- Serving surface of a patio bar cart, which also covers the lid's frame.
- Datum: the top plane and centre of that frame, which measures 499 x 899 mm outside. Its mild steel tubes are 30 mm high, with 1 mm corner radii.
- Three ribs, 15 mm wide, run front to back at the centre and 220 mm to each side. Their tops are level with the frame.
- Hinges and rubber pads use the frame's underside, which must stay free. The frame's four outer sides are to be covered.
- Room above the frame: 5 mm.
- Load: 450 N of bottles and trays, spread.
- Splashes, sun and wiping. No sharp edge may face the user.
- 2,000 a year, in a shop with a turret punch and a press brake but no large press.

A shallow pan covers the top and all four sides in one piece. It is DC01 sheet, 0.5 mm thick, punched flat and folded to 500 x 900 mm, then spot-welded to the frame through its skirt. The skirt reaches 30.5 mm down and ends on the tubes' flats, clear of the underside.

Flat sheet this thin would flex between ribs 220 mm apart. Seven grooves, 1 mm deep, run lengthwise across the ribs and divide the top into strips 62.5 mm wide. They raise each strip's second moment of area from 0.65 to about 4.3 mm⁴. Their undersides rest on the ribs, so the top stands 1.5 mm above the frame.

A beading tool in the turret punch forms the grooves, so no large die is needed. They stop 4 mm short of the ends, clear of the bends. Notches of 1.5 mm at the corners let the four sides fold without tearing. As punched, the notches and the skirt's lower edge are sharp, and fingers meet them when they lift the lid. All cut edges are therefore deburred on both faces before folding, and their corners broken by about 0.1 mm, which is too little to draw. Powder coat follows welding.

CAD program (FreeCAD, mm):

```python
"""Lid top. A pan with its face on z = 0; seven pressed grooves divide it into strips. Its edges end tight on the frame.
All cut edges are deburred on both faces before folding, which isn't drawn."""

import FreeCAD as App
import Part
from FreeCAD import Vector

TUBE_R = 1                                       # corner radius of stock tube
SKIN = 0.5
LID_L = 900
LID_D = 500
LID_TUBE_H = 30
STRIPS, GROOVE_W, GROOVE_H = 8, 1, 1
GROOVE_L = LID_L - 10                            # the grooves end short of the bends
LID_H = SKIN + GROOVE_H + LID_TUBE_H
LID_RELIEF = 1.5                                 # notch at each corner of the top


def rounded_box(dx, dy, dz, z, radius):
    box = Part.makeBox(dx, dy, dz, Vector(-dx / 2, -dy / 2, z))
    top_edges = [e for e in box.Edges if e.CenterOfMass.z > z + 0.75 * dz]
    return box.makeFillet(radius, top_edges)


def rectangle(dx, dy, z):
    x, y = dx / 2, dy / 2
    return Part.makePolygon([
        Vector(-x, -y, z), Vector(x, -y, z), Vector(x, y, z), Vector(-x, y, z), Vector(-x, -y, z),
    ])


hollow = rounded_box(LID_D - 2 * SKIN, LID_L - 2 * SKIN, LID_H, -SKIN - LID_H, SKIN)
notches = [
    Part.makeBox(2 * LID_RELIEF, 2 * LID_RELIEF, LID_H, Vector(x - LID_RELIEF, y - LID_RELIEF, -LID_H))
    for x in (-LID_D / 2, LID_D / 2)
    for y in (-LID_L / 2, LID_L / 2)
]
groove = Part.makeLoft([
    rectangle(GROOVE_W, GROOVE_L, -GROOVE_H),
    rectangle(GROOVE_W + 2 * GROOVE_H, GROOVE_L + 2 * GROOVE_H, 0),
], True, True)
grooves = [
    groove.translated(Vector((i - STRIPS / 2) * LID_D / STRIPS, 0, 0))
    for i in range(1, STRIPS)
]

result = rounded_box(LID_D, LID_L, LID_H - TUBE_R, TUBE_R - LID_H, 2 * SKIN)
result = result.cut(hollow)
result = result.cut(notches)
result = result.fuse([g.translated(Vector(0, 0, -SKIN)) for g in grooves])
result = result.cut(grooves)

Part.show(result)
```
